This part joins a 20 kg servo motor to its machine and carries the front bearing. Datum: mounting face, z rearward, mm.

- Machine: pilot 110 j6, 3.5 high; four M10 bolts on a 165 circle. Gearboxes use four M8 screws into the part on a 130 circle.
- Housing: 140 square, from z = 16, bore 118 as far as z = 26 and 117 beyond, O-ring of 2 cord. Its M6 threads lie at x ±35.5, y ±61.5, and it may be mounted a quarter turn round.
- Bearing 62 × 16 at z = 17 to 33, held both ways, from behind by a 3 thick retainer with M4 screws on a 35 radius at 30°, 150° and 270°.
- Shaft seal 52 × 7 at z = 5 to 12.
- Winding starts at z = 43.
- Bearing load 950 N radial, torque 9 N m.
- Coolant outside, gear oil in front.
- 3,000 a year.

Pilot, bearing seat, seal seat and spigot must share one axis, and the shape between them is hollow. That suits an A356 casting from a metal die, with turned seats.

The plate is 140 square and 16 thick. M6 heads sink 9 mm into 14 mm counterbores, leaving 7 mm under them. There are eight counterbores for four screws, so the housing can be turned a quarter.

The bearing seat ends at z = 32.7. The bearing stands 0.3 mm proud, and the retainer clamps it against the shoulder left by the smaller seal bore. About 10 mm of metal surrounds the bearing.

A dish in front and a pocket behind leave an 8 mm web between hub and rim, which keeps the casting's walls even. The spigot is 117.9 across with a gland 1.65 mm deep to the housing bore, so the O-ring is squeezed by 17%.

Two of the three retainer holes break through into the dish and need sealant on their threads.

The part in CadQuery (millimetres):

```python
"""Front flange."""

import math
import cadquery as cq

SIDE = 140  # across the flats of flange and housing
GLAND_W = 3
GLAND_DEEP = 1.65
SPIGOT_D, SPIGOT_PLAY = 118, 0.1  # the housing's bore, and the spigot's play in it
FLANGE_T, FLANGE_R = 16, 11
PILOT_D, PILOT_H = 110, 3.5
BOLT_D, BOLT_PCD, TAPPED_D, TAPPED_PCD = 11, 165, 8, 130
TIE_X, TIE_Y, COUNTERBORE_D, COUNTERBORE_DEEP = 35.5, 61.5, 14, 9  # M6 screws into the housing
DISH_R, DISH_FLOOR, BOSS_R, BOSS_FACE = 52.3, 8.5, 29.5, 5
HUB_R, FRONT_SPIGOT_END = 41, 25
SEAL_D = 52
FRONT_OD, FRONT_W = 62, 16  # 6206
FRONT_BEARING_AT = 17
FRONT_BEARING_END = FRONT_BEARING_AT + FRONT_W
HUB_END = FRONT_BEARING_END - 0.3  # the bearing stands proud, so the retainer clamps it
RETAINER_R, RETAINER_ANGLES = 35, (150, 30, 270)
RETAINER_TAP = 11
TIES = [(x, y) for x in (-TIE_X, TIE_X) for y in (-TIE_Y, TIE_Y)]


def polar(radius, *angles):
    return [(radius * math.cos(math.radians(a)), radius * math.sin(math.radians(a))) for a in angles]


def turned(*corners):
    """A body of revolution about z through corners (r, z) or (r, z, radius)."""
    profile = cq.Sketch().polygon([c[:2] for c in corners + corners[:1]])
    for r, z, radius in [c for c in corners if len(c) == 3]:
        profile = profile.vertices(cq.selectors.NearestToPointSelector((r, z, 0))).fillet(radius).reset()
    return cq.Workplane("XZ").placeSketch(profile).revolve()


def spigot(diameter, root, tip):
    """Corners of a spigot with its O-ring groove and lead-in, from the root to the tip."""
    r, way, middle = (diameter - SPIGOT_PLAY) / 2, math.copysign(1, tip - root), (root + tip) / 2
    floor, near, far = diameter / 2 - GLAND_DEEP, middle - way * GLAND_W / 2, middle + way * GLAND_W / 2
    return [(r, root), (r, near), (floor, near), (floor, far), (r, far), (r, tip - way), (r - 0.5, tip)]


DISH = [(DISH_R, -PILOT_H), (DISH_R - 1.8, DISH_FLOOR, 3), (BOSS_R + 0.8, DISH_FLOOR, 1.5), (BOSS_R, BOSS_FACE, 1)]
FLANGE_POCKET = [(54, FRONT_SPIGOT_END), (53.5, FLANGE_T + 0.5, 3), (HUB_R + 1, FLANGE_T + 0.5, 3), (HUB_R, HUB_END)]
FLANGE_BORE = [(FRONT_OD / 2 + 0.5, HUB_END), (FRONT_OD / 2, HUB_END - 0.5), (FRONT_OD / 2, FRONT_BEARING_AT), (SEAL_D / 2, FRONT_BEARING_AT)]

# The plate narrows towards the pilot, so it is drawn upside down and turned over
flange = (
    cq.Workplane("XY")
    .placeSketch(cq.Sketch().rect(SIDE, SIDE).vertices().fillet(FLANGE_R).reset())
    .extrude(FLANGE_T, taper=1)
    .rotate((0, 0, 0), (1, 0, 0), 180)
    .translate((0, 0, FLANGE_T))
)
flange = (
    flange
    .union(turned((0, -PILOT_H), (PILOT_D / 2 - 0.5, -PILOT_H), (PILOT_D / 2, 0.5 - PILOT_H), (PILOT_D / 2, 0), (0, 0)))
    .union(turned((0, FLANGE_T), *spigot(SPIGOT_D, FLANGE_T, FRONT_SPIGOT_END), *FLANGE_POCKET, (0, HUB_END)))
    .cut(turned((0, -PILOT_H), *DISH, (SEAL_D / 2 + 0.4, BOSS_FACE), (SEAL_D / 2, BOSS_FACE + 1), *FLANGE_BORE[::-1], (0, HUB_END)))
)

# Holes from the pilot side
flange = (
    flange.copyWorkplane(cq.Workplane("YX"))
    .polarArray(BOLT_PCD / 2, 45, 360, 4)
    .cskHole(BOLT_D, BOLT_D + 0.8, 90)
    .polarArray(TAPPED_PCD / 2, 45, 360, 4)
    .hole(TAPPED_D)
    .pushPoints(TIES + [(y, x) for x, y in TIES])  # the spare four let the housing be turned a quarter
    .cboreHole(6.6, COUNTERBORE_D, COUNTERBORE_DEEP)
)

# Retainer screws in the end of the hub
flange = (
    flange.copyWorkplane(cq.Workplane("XY", origin=(0, 0, HUB_END)))
    .pushPoints(polar(RETAINER_R, *RETAINER_ANGLES))
    .hole(4, RETAINER_TAP)
    .pushPoints(polar(RETAINER_R, *RETAINER_ANGLES))
    .hole(3.3, RETAINER_TAP + 3)
    .pushPoints(polar(RETAINER_R, *RETAINER_ANGLES[1:]))  # two of the three come out in the dish
    .hole(3.3)
)

result = flange
```
